The collar under a rover's antenna has to rest 492 mm above the deck, and this part holds it up there. Heights count from the deck's top. Two clamps inside the body, each 12 mm thick and bored 14 mm, sit with their middles 45.5 and 209.5 mm below the deck. The deck only has a sealed hole. At the top, the antenna's collar slides 43 mm down over the outside, with a bore of 14.1 mm, and is held by set screws.

The antenna's 3 mm lead runs down inside and comes out below the lower clamp. People will grab the antenna: 100 N sideways, 55 mm above the part's top, must not leave it bent. Two a year.

Clamps and collar both ask for 14 mm outside, so only the wall and the metal are open. The bending is greatest at the upper clamp's top face, 531.5 mm below the mast's end: 100 N x 586.5 mm = 59 N m.

With a 2.5 mm wall the section modulus is 223 mm³, which gives 262 MPa. That is about where 6061-T6 starts to yield, so I take 7075-T6, with roughly 500 MPa. The mast swings about 50 mm under that pull and comes back.

The 9 mm bore leaves ample room for the lead. There are no cross holes, since any hole near the clamp would weaken the most stressed place, and pinch clamps and set screws need none. It is a plain tube sawn to 707.5 mm, ending flush with the lower clamp's underside.

The part in OpenSCAD (millimetres):

```openscad
// Mast. It stands on z = 0, its lower end, 215.5 below the deck's top. DECK and MAST_TOP count from a level 106 below the deck's top, CLAMP_Z from the frame's middle.

$fn = 96;

SHEET = 1.5;
BODY_H = 255;
DECK = 106;
MAST_D = 14;
MAST_WALL = 2.5;
MAST_TOP = 598;
CLAMP_T = 12;
CLAMP_Z = [-82, 82];
FRAME_TOP = DECK - SHEET;
FRAME_BOTTOM = DECK - BODY_H + SHEET;
FRAME_MID = (FRAME_TOP + FRAME_BOTTOM) / 2;
MAST_BOTTOM = FRAME_MID + CLAMP_Z[0] - CLAMP_T / 2;

module mast() {
    linear_extrude(height = MAST_TOP - MAST_BOTTOM)
        difference() {
            circle(d = MAST_D);
            circle(r = MAST_D / 2 - MAST_WALL);
        }
}

mast();
```
